The rear opening of a welding robot's cast base, 172 mm wide and from 22 to 146 mm above the sole, needs a removable closure that carries the cable connectors and the encoder battery board, about 1.1 kg of connectors in all, and keeps out grinding dust; 300 are needed a year. Measured across from the opening's middle and up from the sole, the base has M5 threads at ±94 and heights 30, 84 and 138, on a face at least 206 wide and 166 high with a flat gasket on it, and the connectors sit at -60 (cut-out 35 × 86, screws 32 × 103 apart) and -8 (35 × 66, screws 32 × 83), both at height 84. At +53 and height 84 the cells must be reached from outside through a 50 × 90 window, under a 68 × 122 lid with M4 screws 26 × 106 apart, while the board stands inside on four press-in spacers of 4.2 mm, 48 × 106 apart.

Everything here lies in one plane, so a flat laser-cut blank does the job without a bend. I take mild steel, 5 mm thick, because the connector and lid screws can then be tapped straight into it: an M4 thread gets seven turns and needs no nuts behind the plate.

The blank is 202 × 152 mm, which covers the opening by 14 to 15 mm all round for the gasket. Six 5.5 mm holes take the M5 screws.

The two connector cut-outs and the window leave webs of 17 and 18.5 mm between them. The lid's edge stays 2.75 mm clear of the nearest M5 heads.

Twelve M4 holes are tapped through, eight for the connectors and four for the lid. The four spacer holes are reamed to 4.2 mm, since the spacers hold by their press fit.

The part in CadQuery (millimetres):

```python
"""Connector plate."""

import cadquery as cq


def both(size, middle=0):
    return middle - size, middle + size


def grid(ys, zs):
    return [(y, z) for y in ys for z in zs]


GASKET_GAP = 1.3
BOX_BACK = -236
PANEL_T = 5
PANEL_X = BOX_BACK - GASKET_GAP - PANEL_T
PANEL = (-101, 101, 8, 160)
PANEL_BOLTS = grid(both(94), [30, 84, 138])
PANEL_BOLT_D = 5.5  # clearance for M5
SOCKETS = [(y, 84) for y in (-60, -8)]  # heavy-duty connectors: size 16B for power and 10B for the encoders, so that they can't be swapped
SOCKET_CUTS = ((35, 86), (35, 66))
SOCKET_HOLES = ((32, 103), (32, 83))
SOCKET_TAPS = [p for (y, z), (w, h) in zip(SOCKETS, SOCKET_HOLES) for p in grid(both(w / 2, y), both(h / 2, z))]
BOARD = (53, 84)
BOARD_HOLES = (48, 106)
STANDOFF_HOLES = grid(both(BOARD_HOLES[0] / 2, BOARD[0]), both(BOARD_HOLES[1] / 2, BOARD[1]))
STANDOFF_D = 4.2  # reamed
BATTERY_WINDOW = (50, 90)
LID_TAPS = grid(both(13, BOARD[0]), both(BOARD_HOLES[1] / 2, BOARD[1]))
TAP_D = 4  # M4, tapped through


def rounded_block(middle, size, radius):
    """A block as thick as the panel, with rounded corners."""
    return (
        cq.Workplane("YZ", origin=(PANEL_X, *middle))
        .rect(*size)
        .extrude(PANEL_T)
        .edges("|X")
        .fillet(radius)
    )


def connector_plate_blank():
    """Seen from inside the base: u is y, v is z."""
    y0, y1, z0, z1 = PANEL
    blank = rounded_block(((y0 + y1) / 2, (z0 + z1) / 2), (y1 - y0, z1 - z0), 6)
    for socket, size in zip(SOCKETS, SOCKET_CUTS):
        blank = blank.cut(rounded_block(socket, size, 3))
    return blank.cut(rounded_block(BOARD, BATTERY_WINDOW, 5))


holes = (
    cq.Workplane("YZ", origin=(PANEL_X, 0, 0))
    .pushPoints(PANEL_BOLTS)
    .circle(PANEL_BOLT_D / 2)
    .pushPoints(SOCKET_TAPS + LID_TAPS)
    .circle(TAP_D / 2)
    .pushPoints(STANDOFF_HOLES)
    .circle(STANDOFF_D / 2)
    .extrude(PANEL_T)
)

result = connector_plate_blank().cut(holes)
```
